A servo motor lies in a bulge on the side of a robot's forearm, and its opening has to be closed against scrap, dust and hands, yet opened whenever the motor is changed. The bulge ends in a flat machined rim, 286 long from the forearm's end face and 116 wide, which narrows to 84 over its last 60 mm and is 13 wide all round but for the end; M4 threads lie 16, 111 and 206 mm from the end face, each 51.5 to both sides of the middle, and one on the middle line at 279. At the end face the next housing stands up flush. The motor is sealed in itself, no load but knocks arises, and 200 are wanted a year.

A flat rim and no load call for a flat plate: 3 mm aluminium sheet, cut by laser and painted. It needs no tool and no bend.

The outline follows the bulge 1 mm inside its edge, 284 x 114 mm, so a casting that comes out a little small does not leave a sharp sheet edge standing proud. Seven 4.5 mm holes take M4 button screws; the long sides are held every 95 mm. As the motor has its own seals, I add no gasket: the painted plate lies straight on the rim and comes off with one key.

CAD program (CadQuery, mm):

```python
"""J4 motor cover. x runs along the forearm from the elbow axis, so that the forearm's end face lies at x = 926; the side on the rim is z = 0."""

import cadquery as cq

CLEAR = {3: 3.4, 4: 4.5, 5: 5.5, 6: 6.6, 8: 9, 10: 11, 12: 13.5, 16: 17.5, 20: 22}


def mirrored(points):
    """The same holes, seen from the other side."""
    return [(x, -y) for x, y in points]


FORE_END = 926
BULGE_HALF = 58
BULGE_FROM = 640
BULGE_KNEE = 700
BULGE_TAIL = 42
BULGE_SCREWS = [(x, y) for x in (720, 815, 910) for y in (-51.5, 51.5)] + [(BULGE_FROM + 7, 0)]

inset = 1
thickness = 3

tail, half = BULGE_TAIL - inset, BULGE_HALF - inset
side = [(BULGE_FROM + inset, tail), (BULGE_KNEE, half), (FORE_END - inset, half)]
knees = cq.selectors.BoxSelector(
    (BULGE_KNEE - 1, -BULGE_HALF, 0), (BULGE_KNEE + 1, BULGE_HALF, thickness)
)

result = (
    cq.Workplane("XY")
    .polyline([*mirrored(side), *side[::-1]])
    .close()
    .extrude(thickness)
    .edges(knees)
    .fillet(80)
    .edges("|Z and <X")
    .fillet(20 - inset)
    .faces(">Z")
    .workplane(origin=(0, 0, 0))
    .pushPoints(BULGE_SCREWS)
    .hole(CLEAR[4])
)
```
